This part closes the underside of a welded aluminium platform that shakes test specimens at up to 60 Hz. Three walls stand around it at 120° to each other, each 410 mm long with its inner face 315 mm from the centre; thinner plates close the gaps between the walls' ends. The span has no support in the middle, and its lowest drumming note should stay above three times the top frequency. The box is welded all round, is stress relieved at 175 °C after welding, and must let its air out until then. Every kilogram here has to be shaken too. Ten are needed a year.

The walls give the outline: a six-sided plate with edges of 410 mm along them and 341 mm between their ends. All edges are straight and square, so a laser cuts it from flat 6061-T6 plate with no further machining, and it welds to walls of the same alloy.

Thickness is the real choice. The plate spans about 650 mm, and I estimate its first drumming mode at 215 Hz with 10 mm. The frequency falls in proportion to thickness, so 8 mm would give about 172 Hz, under the 180 Hz that is asked. More than 10 mm would only add mass.

Six 28 mm holes on a 290 mm circle let air out while the box is welded and heated. They are round and of a standard size, so push-in rubber plugs close them afterwards.

The model, in FreeCAD:

```python
"""Floor plate."""

import FreeCAD as App
import Part
from FreeCAD import Vector

SIDES = (0, 120, 240)  # the front side, and the two that repeat it
FLOOR_T = 10  # it spans the whole box, and is thicker so that it rings above three times the top frequency
VENT_D = 28
FLOOR_VENTS = (290, 6)
WALL_AT = 340
WALL_T = 25
WALL_W = 410
Z = Vector(0, 0, 1)


def turned(point, angle):
    return App.Rotation(Z, angle).multVec(Vector(*point))


def circle_of(d, count, z=0):
    return [turned((d / 2, 0, z), 360 * k / count) for k in range(count)]


WALL_INSIDE = WALL_AT - WALL_T
FLOOR_OUTLINE = [turned((s * WALL_W / 2, -WALL_INSIDE, 0), side) for side in SIDES for s in (-1, 1)]
FLOOR_HOLES = [(turned(at, 30), VENT_D) for at in circle_of(*FLOOR_VENTS)]
outline = FLOOR_OUTLINE
thickness = FLOOR_T
holes = FLOOR_HOLES

plate = Part.Face(Part.makePolygon(outline + outline[:1])).extrude(Z * thickness)
plate = plate.cut([Part.makeCylinder(d / 2, thickness, at) for at, d in holes])

result = plate
Part.show(result)
```
